- A tape reel turns on a fixed shaft and is braked by felt. This part lies between the front felt and the spring that loads it. It must stop the reel's turning from reaching the spring and the nut that sets it.
- Shaft: 10 across, with a flat 4 from its axis along this stretch. The part must slide along it as the felt wears.
- Felt: 17 outside, 10.3 inside, 1.5 thick, dry.
- Spring: 14 outside, wire of 1.2, pressing with 16 N.
- Room: 20 across.
- The felt must not be stained by rust.
- 120 a year.

What matters is that it can't turn, so the hole is a D. It is 10.3 mm round, with a flat 4.15 mm from the centre against the shaft's 4 mm. The 0.15 mm of clearance lets the washer follow the felt as it wears.

The outside is 17 mm, equal to the felt, so the whole ring is loaded: 16 N over 144 mm² is 0.11 MPa.

With a friction of 0.3 at a mean radius of 7 mm, the felt drags with 16 × 0.3 × 7 = 34 N mm. The flat's corners, about 3 mm from its middle, take this as some 11 N. One millimetre of 304 bears that easily and spreads the spring's wire load over the felt.

Stainless needs no coat that could rub off into the felt. The washer is laser cut, tumbled and passivated, so the D costs no more than a round hole.

CAD program (build123d, mm):

```python
"""Drag washer."""

from build123d import *

COVER_SHAFT_D = 10
COVER_FLAT = 4
DRAG_D = 17
DRAG_WASHER_T = 1


def about(size, middle=0):
    return middle - size / 2, middle + size / 2


def block(x, y, z, mode=Mode.ADD):
    with Locations((min(x), min(y), min(z))):
        Box(*(abs(b - a) for a, b in (x, y, z)), align=Align.MIN, mode=mode)


def outline(points, radii=()):
    """A polygon whose corners are rounded by the radii, taken in the points' order."""
    with BuildSketch() as sketch:
        with BuildLine():
            Polyline(*points, close=True)
        make_face()
        for point, radius in zip(points, radii):
            if radius:
                fillet(sketch.vertices().sort_by_distance(Vector(point))[0], radius)
    return sketch.sketch


def turn(steps, bore=0, start=0, edge=0.3):
    """Revolves (diameter, length) steps about z, with both outer ends chamfered."""
    points, z = [], start
    for d, length in steps:
        points += [(d / 2, z), (d / 2, z + length)]
        z += length
    if edge:
        first, last = points[0][0], points[-1][0]
        points = [(first - edge, start), (first, start + edge), *points[1:-1], (last, z - edge), (last - edge, z)]
    revolve(Plane.XZ * outline([(bore / 2, start), *points, (bore / 2, z)]), Axis.Z)


with BuildPart() as piece:
    turn([(DRAG_D, DRAG_WASHER_T)], COVER_SHAFT_D + 0.3, edge=0)
    block((COVER_FLAT + 0.15, COVER_SHAFT_D / 2 + 1), about(8), (0, DRAG_WASHER_T))

result = piece.part
```
